We need the dust container of a robot vacuum: at least 250 ml, 0.1 kg of dust, lifted straight up out of its well. The owner should see how full it is.

Datum: centre of the well's floor.
- Well: 116.1 x 82.7 at the floor, 116.9 x 83.5 at 42 up; the long side lies across the robot.
- Both short sides of the well are cut away from 36 up, over a length of 37.6, centred 11.9 behind.
- Two ribs on the well's front wall, 40 to each side of the middle, stand 0.3 proud and end 40 up.
- Round the nozzle, screw bosses 6.5 high and seats 2 high stand on the well's floor, none of them less than 13 ahead.
- Dirt enters from below through a slot 64 x 11, centred 31.1 ahead. Its nozzle covers 85.4 x 18.4 and is 8.9 high, with screw heads to 10.7. A foam ring on it, 3 thick and 70.8 x 17.8 outside, should end up 2.1 thick.
- A rubber flap must shut the inlet when the fan stops.
- A filter tray closes the top through a foam ring 3 wide. The rim belongs at 42 up. The tray hangs down to 35.9, over 104 x 48, centred 8.9 behind.
- The cover has a loop on each short side, 11.9 behind, 12 wide inside; its bar's upper edge is 39.5 up.

Suction: 550 Pa. 50,000 a year.

Dirt comes in through the floor, so it must not fall back out. The slot continues upward as a chimney to 28 mm above the well's floor. Its top is a flat seat for the flap, with a shelf in front where the flap is glued.

The front of the bin is stepped up to 11 mm. That clears the nozzle and its screws and squeezes the foam from 3 to 2.1 mm.

The outside is 116 x 82.6 at the rim and narrows downward by 0.55°, like the well, with about 0.5 mm of play on each side, but 0.16 mm at the two ribs in front. The inside measures 327 ml, less 17 for the chimney and 31 for the filter tray; draft and corners leave about 275 ml.

Clear ABS, injection-moulded, shows the dust. Walls are 1.5 mm. Under 550 Pa a side 113 mm long, taken as a plain strip, sees 2.3 MPa. Barbs 0.9 proud hold the cover's loops. Rounded lower edges lead the bin into its well.

The part in CadQuery (millimetres):

```python
"""Bin. The centre of the well's floor, the brief's datum, lies at (0, 13.1, 10); -y is ahead and z is up."""

import cadquery as cq

draft_angle = 0.55
corner_r = 0.8
floor = 10
slot_y, slot_w, slot_d = -18, 64, 11
bin_half, bin_front, bin_rear, bin_step, bin_rim, chimney_top = 58, -28.2, 54.4, 21, 52, 38
bin_wall = 1.5
latch_y = 25


def prism(x0, x1, y0, y1, z0, z1, radius=0):
    """An oblong, true at z0, drawn up or down to z1 with draft: it narrows on the way."""
    plan = cq.Sketch().rect(x1 - x0, y1 - y0)
    if radius:
        plan = plan.vertices().fillet(radius)
    solid = (
        cq.Workplane("XY", origin=((x0 + x1) / 2, (y0 + y1) / 2, 0))
        .placeSketch(plan)
        .extrude(abs(z1 - z0), taper=draft_angle)
    )
    if z1 < z0:
        solid = solid.mirror("XY")
    return solid.translate((0, 0, z0))


def is_underside_rim(edge):
    """The outline of the underside, without the lines that cross it at the step."""
    at = edge.Center()
    return at.z < 25 and (abs(at.x) > 1 or abs(at.y - 13.1) > 30)


def bin_body(inset=0.0):
    """The bin's outside, with the step that clears the nozzle; with an inset, the room that lies so far inside it. Its round edges lead it into its well."""
    step = (
        prism(-70, 70, -40, 2 + inset, floor - 1, bin_step + inset)
        .faces(">Z").edges(">Y").fillet(corner_r + inset)
    )
    return (
        prism(
            -bin_half + inset, bin_half - inset,
            bin_front + inset, bin_rear - inset,
            bin_rim, floor + inset, 6 - inset,
        )
        .cut(step)
        .faces("<Z").edges("<Y").fillet(3 - inset)
        .edges().filter(is_underside_rim).fillet(corner_r + bin_wall - inset)
    )


def bin_hollows():
    """The relief under the flap's shelf, and the chimney."""
    relief = (
        prism(
            -slot_w / 2, slot_w / 2,
            -40, slot_y - slot_d / 2 - bin_wall,
            bin_step - 1, chimney_top - bin_wall, 1,
        )
        .faces(">Z").edges().fillet(corner_r)
    )
    chimney = prism(
        -slot_w / 2, slot_w / 2,
        slot_y - slot_d / 2, slot_y + slot_d / 2,
        bin_step - 1, chimney_top, 0.8,
    )
    return relief, chimney


def make_bin():
    # The edges round the chimney's foot, and those that stand at the front wall
    foot = cq.selectors.BoxSelector((-34, -28, 22), (34, -10, 24))
    uprights = cq.selectors.BoxSelector((-34, -28, 24), (34, -20, chimney_top - 1))
    room = (
        bin_body(bin_wall)
        .cut(prism(
            -slot_w / 2 - 1.6, slot_w / 2 + 1.6,
            -40, slot_y + slot_d / 2 + 1.6,
            bin_step, chimney_top,
        ))
        .edges(foot + uprights).fillet(corner_r)
    )
    relief, chimney = bin_hollows()
    body = bin_body().cut(room).cut(relief).cut(chimney)
    # Barbs for the cover's loops
    for side in (1, -1):
        barb = (
            cq.Workplane("XZ", origin=(0, latch_y, 0))
            .polyline([
                (side * (bin_half + dx), bin_rim + dz)
                for dx, dz in ((-0.5, -2.4), (0.9, -2.4), (0.9, -1.8), (0, 0), (-0.5, 0))
            ])
            .close()
            .extrude(5.7, both=True)
        )
        body = body.union(barb)
    return body


result = make_bin()
```
